House the drone's zoom camera so that it can tilt between two supports. Datum: the tilt axis, at the housing's centre; right and left are as you face the lens.

- Right: a 42 mm flange bears 41 mm from the centre, with a 12 mm pilot and four M2.5 screws on a 20 mm circle, put in from inside.
- Left: a 42 mm flange, also at 41 mm, with a 26 mm pilot and three M2.5 screws on a 34 mm circle, put in from outside, one straight below the axis.
- Both flanges are bored through, 6 mm on the right and 8 mm on the left; the camera's wires come in by the left one.
- Camera: 50 mm wide, 60 mm high, from 63 mm ahead to 38 mm behind the axis. Its foot stands 35.6 mm below the axis, with M2.5 screws from below, 25 mm ahead and 15 mm behind.
- Front and back covers, 8 mm thick, fit your section; side screws M2.5, 4.5 mm inside each end, 21 mm above and below the axis.

Everything must tilt within an 84 mm radius. Rain. 120 a year.

The camera needs a straight box, open at both ends. Tube would be that already, but 82.55 x 76.2 mm with 12 mm corners is no stock section, and at 120 a year an extrusion die for it wouldn't repay itself. So I mill the housing from 6061-T6 bar: its 9.5 mm inner corners admit a 16 mm cutter, which reaches the middle, 60 mm deep, from each end.

The section is 82.55 x 76.2 mm with a 2.5 mm wall and 12 mm corners. Its floor lies 38.1 - 2.5 = 35.6 mm below the axis, where the camera's foot needs it. At 120 mm long, with 8 mm covers, the corners swing at √(68² + 38²) = 78 mm, inside the 84 mm.

Only the tilt axis needs close limits, not the whole of the sides. So each side gets a 43 mm seat, faced 0.275 mm deep to exactly 41 mm from the centre, with the pilot hole in it. On the right the screws pass through 2.9 mm holes. On the left the wall itself is tapped: 2.2 mm gives nearly five turns of M2.5, enough for three screws on a light camera. The finish is anodised.

That keeps the rain from the metal, but not from the camera: the housing meets its covers and flanges metal to metal, which alone is no seal. The flanges' bores and screw holes lead in as well. So both covers, the rims of both flanges and every screw, under its head, are sealed with neutral-cure silicone at assembly. It goes round the flanges, not under them, so that they still bear at 41 mm. The right flange's bore is plugged with it too, from inside and out over the edge of the pilot, because water from the screw holes can creep there under the flange. The left flange's bore is filled round the wires, only at its inner end, so that they can still twist further out. Whoever opens a cover later must cut the silicone and renew it.

The model, in OpenSCAD:

```openscad
// Camera housing. The camera looks to -Y; the right side, as you face the lens, is +X.
// Its joints, bores and screws are sealed with silicone at assembly.

$fn = 96;
eps = 0.01;

function polar(radius, degrees) = [radius * cos(degrees), radius * sin(degrees)];
function circle_of(diameter, count = 4, start = 45) =
    [for (k = [0 : count - 1]) polar(diameter / 2, start + 360 * k / count)];

CLEAR_2_5 = 2.9;
ROTOR_SCREWS = circle_of(20);
CAMERA_W = 82.55;
CAMERA_H = 76.2;
CAMERA_LENGTH = 120;
CAMERA_R = 12;
CAMERA_WALL = 2.5;
COVER_SCREW = 4.5;
COVER_ROWS = [-21, 21];
CAMERA_SEAT = 41;  // faced on each side of the housing
SEAT_D = 43;
HUB_PILOT = 12;
TRUNNION_PILOT = 26;
TRUNNION_SCREWS = circle_of(34, 3, 90);
ZOOM_SCREWS = [[0, -25], [0, 15]];

// The right face, looking along +X; its x is Y and its y is Z.
module right() {
    translate([CAMERA_W / 2, 0, 0]) rotate([90, 0, 90]) children();
}

// The left face, looking along -X; its x is Y and its y is -Z.
module left() {
    rotate([0, 180, 0]) right() children();
}

module holes(points, diameter, depth) {
    for (p = points)
        translate([p[0], p[1], -depth])
            cylinder(d = diameter, h = depth + eps);
}

module camera_sketch(inset = 0) {
    r = max(CAMERA_R - inset, 7);
    offset(r = r)
        square([CAMERA_W - 2 * (inset + r), CAMERA_H - 2 * (inset + r)], center = true);
}

difference() {
    rotate([90, 0, 0])
        linear_extrude(CAMERA_LENGTH, center = true)
            camera_sketch();
    rotate([90, 0, 0])
        linear_extrude(CAMERA_LENGTH + 2 * eps, center = true)
            camera_sketch(CAMERA_WALL);

    right() {
        holes([[0, 0]], SEAT_D, CAMERA_W / 2 - CAMERA_SEAT);
        holes([[0, 0]], HUB_PILOT, CAMERA_WALL + eps);
        holes(ROTOR_SCREWS, CLEAR_2_5, CAMERA_WALL + eps);
    }
    left() {
        holes([[0, 0]], SEAT_D, CAMERA_W / 2 - CAMERA_SEAT);
        holes([[0, 0]], TRUNNION_PILOT, CAMERA_WALL + eps);
        holes(TRUNNION_SCREWS, 2.5, CAMERA_WALL + eps);
    }
    right()
        holes([for (end = [-1, 1], z = COVER_ROWS) [end * (CAMERA_LENGTH / 2 - COVER_SCREW), z]],
              CLEAR_2_5, CAMERA_W + eps);
    holes(ZOOM_SCREWS, CLEAR_2_5, CAMERA_H);
}
```
